Job: close the arm clamp of a quadcopter frame from above, carry the flight boards, and run back as a deck for the video transmitter.

Positions from the board stack's centre, x to the nose:

- Eight M3 screws come up through the arm roots at (±15.25, ±15.25) and (±10, ±10). They are driven from below, and no spanner may be needed on top. Boards mount on the same places.
- M3 standoffs, 5 mm across, stand on the plate at (-33, ±9.5) and (-77, ±9.5).
- The transmitter has a 20 × 20 mm pattern centred at x = -55.3. Its aerial leaves at the tail's centre and must be tied down.
- The spacer below has sides at y = ±15.25 for 7 mm either way of x = 0, to be left reachable for a gripper.
- The camera bay begins at x = 40; stay behind it.

At full thrust each arm levers upwards with about 130 N, some 6 mm outside its outer screw. Quantity: 5,000 a year.

With no spanner on top, the threads must belong to the plate. It has eight 4.2 mm holes for M3 press nuts. Their edges stay square, so that each nut's whole rim bears on the laminate.

The plate is 2 mm carbon laminate, routed and drilled. It is 42 mm wide over the clamp, so that it backs the arm roots beyond their outer screws, and nips in to y = ±15.25 at the waist for the gripper.

Behind the clamp the deck is only 27 mm wide. Its edge swells beside the transmitter's 4 mm holes, which leaves about 3 mm of laminate there instead of 1.5 mm. A window with crossed 1.5 mm ribs lightens the deck between those holes.

At the tail, a notch 6.8 mm wide lets the aerial out, and a 4.6 × 2 mm slot on each side takes a cable tie. The front edge ends at x = 21, well clear of the camera bay.

The part in CadQuery (millimetres):

```python
"""Middle plate."""

import math
import cadquery as cq

PLATE_T = 2.0
M3_CLEAR = 3.2
NUT_HOLE = 4.2  # square-edged, so that the nut's whole rim bears; the lead-in is on the nut
SHORT_POSTS = [(-33, 9.5), (-77, 9.5)]
MAIN_STACK, SMALL_STACK = 30.5, 20.0
OUTER, INNER = MAIN_STACK / 2, SMALL_STACK / 2
CENTRE_HOLE = 7.0
DECK_STACK_X, DECK_HOLE = -55.3, 4.0
SLOT_W = 2.3
WINDOW_R, RIB_W = 0.9, 1.5
SLIT_END = 10.0  # from the centre; the slit is open at the front edge
TAIL_Y = 13.5
LOBE_Y = 21.0
TAIL = [(-72.3, 3.4, 3.2), (-81.3, 3.4, 0.8), (-80.6, TAIL_Y, 4)]
WAIST = [(-12.7, LOBE_Y, 3), (-7, OUTER, 3), (7, OUTER, 3), (12.7, LOBE_Y, 3)]
EARS = [corner for x in (DECK_STACK_X - INNER, DECK_STACK_X + INNER) for corner in ((x - 4.6, TAIL_Y, 2), (x, 15.4, 4.8), (x + 4.6, TAIL_Y, 2))]
MIDDLE_OUTLINE = [*TAIL, *EARS, (-28, TAIL_Y, 22), (-17.5, LOBE_Y, 3), *WAIST, (LOBE_Y, LOBE_Y, 5.7), (LOBE_Y, 12.5, 5), (OUTER, 7, 4)]
DECK_WINDOW = (-65, DECK_STACK_X, -44.8, 28, 4.5, 4.5)
TIE_SLOT, TIE_W = (-77.3, 5.5, 4.6), 2.0


def both_sides(places):
    return [(x, side * y) for x, y in places for side in (1, -1)]


def square(half, x=0):
    return both_sides([(x + half, half), (x - half, half)])


def rounded(corners):
    """A plate from corners (x, y, radius)."""
    points = [cq.Vector(x, y, 0) for x, y, _ in corners]
    outline = cq.Workplane("XY")
    for i, corner in enumerate(points):
        r = corners[i][2]
        back = (points[i - 1] - corner).normalized()
        ahead = (points[(i + 1) % len(points)] - corner).normalized()
        half_angle = back.getAngle(ahead) / 2
        start = corner + back * (r / math.tan(half_angle))
        middle = corner + (back + ahead).normalized() * (r / math.sin(half_angle) - r)
        end = corner + ahead * (r / math.tan(half_angle))
        outline = outline.lineTo(start.x, start.y) if i else outline.moveTo(start.x, start.y)
        outline = outline.threePointArc((middle.x, middle.y), (end.x, end.y))
    return outline.close().extrude(PLATE_T)


def symmetric(half):
    """A plate from the corners of its left half."""
    return rounded([(x, -y, r) for x, y, r in half] + half[::-1])


def cross_window(rear, cross, front, angle, rear_half, front_half):
    """Four triangular openings between two crossing ribs."""
    slope = math.tan(math.radians(angle))
    lift = RIB_W / 2 / math.cos(math.radians(angle))
    side = rounded([(cross, lift, WINDOW_R), (cross + (front_half - lift) / slope, front_half, WINDOW_R), (cross - (rear_half - lift) / slope, rear_half, WINDOW_R)])
    window = side.union(side.mirror("XZ"))
    for end, way in ((rear, -1), (front, 1)):
        half = abs(end - cross) * slope - lift
        window = window.union(rounded([(cross + way * lift / slope, 0, WINDOW_R), (end, -way * half, WINDOW_R), (end, way * half, WINDOW_R)]))
    return window


plate = (
    symmetric(MIDDLE_OUTLINE)
    .cut(cross_window(*DECK_WINDOW))
    .faces(">Z")
    .workplane(origin=(0, 0, PLATE_T))
    .hole(CENTRE_HOLE)
    .pushPoints(both_sides([TIE_SLOT[:2]]))
    .slot2D(TIE_SLOT[2], TIE_W)
    .cutThruAll()
    .pushPoints([(OUTER, 0)])
    .slot2D(2 * (OUTER - SLIT_END), SLOT_W)
    .cutThruAll()
    .pushPoints(square(OUTER) + square(INNER))
    .hole(NUT_HOLE)
    .pushPoints(square(INNER, DECK_STACK_X))
    .hole(DECK_HOLE)
    .pushPoints(both_sides(SHORT_POSTS))
    .hole(M3_CLEAR)
)

result = plate
```
